Design the link that stops a cabinet door at 140° and holds it open in wind. Measure from the door's hinge axis: x along the shut door, y into the cabinet.

An 8 mm pin on the door is at (131.5, 23) when shut and swings with the door. A second 8 mm pin, fixed to the body, is at (241.5, 35). The door's pin has a 4 mm shoulder. On the fixed pin the link lies on a washer 24 mm across. Above it sits a loose steel collar, 16 mm across and 10 long, with a finger rim 32 mm across at its top. Link, and free lift above the collar, share 4 mm of height. The collar falls by its own weight, and a finger lifts it to free the door.

A push of 100 N at the door's edge, 590 mm out, must not damage the stop. Outdoor air, 2,000 a year.

From shut to 140° the pins move from 110.7 to 355.0 mm apart, so the link needs a long slot. It is laser cut from 4 mm mild steel sheet, 28 mm wide. That fills all the height that link and lift share, so the collar's designer is asked for a collar 9 mm long instead of 10, and the door pin's designer for a 5 mm shoulder instead of 4. The collar then has 1 mm of lift, and the link 1 mm of play on the door's pin.

The door's end has an 8.3 mm hole. The slot is 8.4 mm wide; its far end stops the fixed pin at 355 mm, and its near end leaves 8 mm spare when the door is shut. Round the far end a seat is milled, 16.8 mm across and 1.8 deep. The collar slides along the top, drops in there, and locks the link both ways. Its 32 mm rim overhangs the link by 2 mm on each side, for the finger.

At 140° the link pulls 61 mm from the hinge axis: 100 N × 590 / 61 = 970 N. The weakest section, through the seat, has about 63 mm², so it sees 15 MPa.

Wind that pushes the door shut against the collar presses the link with the same 970 N. Beside the slot it is two strips of 9.8 × 4 mm, with I = 105 mm⁴, and over 355 mm they buckle at π² × 210,000 × 105 / 355² = 1,700 N. In 3 mm sheet they would buckle at 720 N, and fail the 100 N push in that direction. Milling would take the zinc off galvanised sheet at the seat, so the link is cut from plain steel and zinc plated after milling.

The model, in CadQuery:

```python
"""Stay. A slotted link from door to body, drawn with the door's pin at the origin, its length along x and its underside at z = 0. The slot's end stops the door; there the collar drops into its seat, and holds the door open."""

import cadquery as cq

T = 1.5
WIDTH = 600
HEIGHT = 817
FRONT = 24
DOOR_W = WIDTH - 2
DOOR_SWING = 140
STIFFENER = (24, 12, 14)
KNUCKLE_D = 12
HINGE_IN = T + KNUCKLE_D / 2
HINGE_SPAN = 620
STAY_W = 28
STAY_T = 4  # 3 would buckle when the door is pushed shut against the collar
STAY_Z = 772
STAY_X = (-160, -50)
STAY_PIN = 8
STAY_OFFSET = 17
COLLAR_SEAT = (16.8, 1.8)
HINGES = [cq.Vector(HINGE_IN - DOOR_W / 2, HINGE_IN, (HEIGHT + s * HINGE_SPAN) / 2) for s in (-1, 1)]
STAY_ENDS = [cq.Vector(x, y + STAY_OFFSET, STAY_Z) for x, y in zip(STAY_X, (T + STIFFENER[1], FRONT + T))]
STAY_SHUT = STAY_ENDS[1] - STAY_ENDS[0]
SWING = cq.Location((0, 0, 0), (0, 0, 1), -DOOR_SWING)
STAY_OPEN = STAY_ENDS[1] - HINGES[0] - cq.Vector((SWING * cq.Location(STAY_ENDS[0] - HINGES[0])).toTuple()[0])
STAY_L = STAY_OPEN.Length - 0.2

near = STAY_SHUT.Length - STAY_PIN
stay = (
    cq.Workplane("XY")
    .moveTo(STAY_L / 2, 0)
    .slot2D(STAY_L + STAY_W, STAY_W)
    .moveTo((near + STAY_L) / 2, 0)
    .slot2D(STAY_L - near + STAY_PIN + 0.4, STAY_PIN + 0.4)
    .moveTo(0, 0)
    .circle(STAY_PIN / 2 + 0.15)
    .extrude(STAY_T)
)
# The seat is milled before the link is zinc plated
seat = cq.Workplane("XY", origin=(STAY_L, 0, STAY_T)).circle(COLLAR_SEAT[0] / 2).extrude(-COLLAR_SEAT[1])

result = stay.cut(seat)
```
